Each end of a robot's standing drive belt needs a lower clamp half that also tensions it, 600 a year. The belt is 25 mm wide, of 5 mm pitch, teeth down, with a 1.5 mm back and its upper face 26 mm above the beam. With x running outward from the inner face of a 12 mm thick anchor, the clamp passes through the anchor's 52 mm wide gate, takes a flat cover plate by four M5 screws at x = 1.5 and 26.5, y = ±18.5, and is pushed outward by two screws bearing on the anchor's outer face at y = ±33, 17.3 mm above the beam. As the belt pulls higher than these screws push, a set screw in the top of the gate presses on the cover at x = 6, y = 0 and keeps the clamp from tipping. From x = 24 a plastic cap and its screw head rise 5.4 mm above the beam. Tension is 600 N at rest and about 1.7 kN at worst.

Teeth hold a belt better than friction, so eight grooves of 5 mm pitch share the load: 1,740 / 8 ≈ 220 N a tooth. The channel above them is 1.3 mm deep for a 1.5 mm belt back, which lets the cover squeeze it by 0.2 mm.

The body is 50 mm wide, 1 mm clear of the gate each side, and 25.8 mm high, so it rests on the beam. Outside the anchor it widens to 80 mm. These ears hold M6 threads 12 mm long for the jack screws, one each side, so the belt is pulled straight.

Under the ears the block is cut away to 8.8 mm above the beam, which leaves 3.4 mm over the cap's screw. It is milled from 6061 and anodised; the jack threads run lengthwise and are made in a jig.

CAD program (CadQuery, mm):

```python
"""Belt grip. x runs outward from the anchor's inner face; z = 0 is the grip's upper face, 25.8 above the beam."""

import math
import cadquery as cq

PITCH = {3: 0.5, 4: 0.7, 5: 0.8, 6: 1, 8: 1.25, 10: 1.5, 12: 1.75}
FOOT_T = 24
COLUMN_H = 309
HEAD_T = 14
BEAM_H = 120
SOLE_DEPTH = 1
LAND_DEPTH = 2
BEAM_Z = FOOT_T + COLUMN_H + HEAD_T - SOLE_DEPTH
FACED_H = BEAM_H - LAND_DEPTH
BEAM_TOP = BEAM_Z + FACED_H
BELT_W = 25
BELT_PITCH = 5
BELT_LAND = 1.5
BELT_Z = 490
GRIP_X0, GRIP_L, GRIP_W, GRIP_TEETH, GRIP_SQUEEZE, HOLDER_T = -7, 42, 50, 8, 0.2, 12      # the 5M clamp plate's length; it lies through the anchor
JACK_Y = 33
JACK_EAR = (12, 40)
JACK_EAR_T = 17
HTD_GROOVE = (3.2, 2.2)

GRIP_T, GRIP_CHANNEL, GRIP_MIDDLE, EAR_X = BELT_Z - GRIP_SQUEEZE - BEAM_TOP, BELT_LAND - GRIP_SQUEEZE, GRIP_X0 + GRIP_L / 2, GRIP_X0 + GRIP_L - JACK_EAR[0]

# M5 x 16 screws, sunk 6 in the holder, end in blind threads
HOLDER_TAP_DEPTH = math.ceil(16 - HOLDER_T + 6 + 1.5 * PITCH[5])
HOLDER_CORE_DEPTH = HOLDER_TAP_DEPTH + math.ceil(2 * PITCH[5])

ear_y, tail = JACK_EAR[1], GRIP_X0 + GRIP_L
side = [(GRIP_X0, GRIP_W / 2), (EAR_X, GRIP_W / 2), (EAR_X, ear_y), (tail, ear_y)]
outer = "(<X or >X or <Y or >Y)"

grip = (
    cq.Workplane("XY")
    .polyline(side + [(x, -y) for x, y in side[::-1]])
    .close()
    .extrude(-GRIP_T)
    .edges(f"|Z exc {outer}")
    .fillet(4.5)
    .edges(f"|Z and {outer}")
    .fillet(2)
)

# clears the beam's cap
cap = cq.Workplane("XY").box(tail - EAR_X + 5, 2 * ear_y, GRIP_T - JACK_EAR_T, centered=(False, True, False))
grip = grip.cut(cap.translate((EAR_X - 5, 0, -GRIP_T)))

channel = cq.Workplane("XY").box(GRIP_L, BELT_W + 0.4, GRIP_CHANNEL, centered=(False, True, False))
grip = grip.cut(channel.translate((GRIP_X0, 0, -GRIP_CHANNEL)))

# grooves for the belt's teeth
grooves = (
    cq.Workplane("XY", origin=(GRIP_MIDDLE, 0, 0))
    .rarray(BELT_PITCH, 1, GRIP_TEETH, 1)
    .slot2D(BELT_W + HTD_GROOVE[0], HTD_GROOVE[0], 90)
    .extrude(-GRIP_CHANNEL - HTD_GROOVE[1])
)
grip = grip.cut(grooves)

# Threads are plain, at their major diameter.
holder_holes = cq.Workplane("XY", origin=(GRIP_MIDDLE, 0, 0)).rarray(25, 37, 2, 2)
grip = grip.cut(holder_holes.circle(5 / 2).extrude(-HOLDER_TAP_DEPTH))
grip = grip.cut(holder_holes.circle((5 - PITCH[5]) / 2).extrude(-HOLDER_CORE_DEPTH))

jack_holes = (
    cq.Workplane("YZ", origin=(EAR_X, 0, 0))
    .pushPoints([(-JACK_Y, -JACK_EAR_T / 2), (JACK_Y, -JACK_EAR_T / 2)])
    .circle(6 / 2)
    .extrude(JACK_EAR[0])
)
grip = grip.cut(jack_holes)

result = grip
```
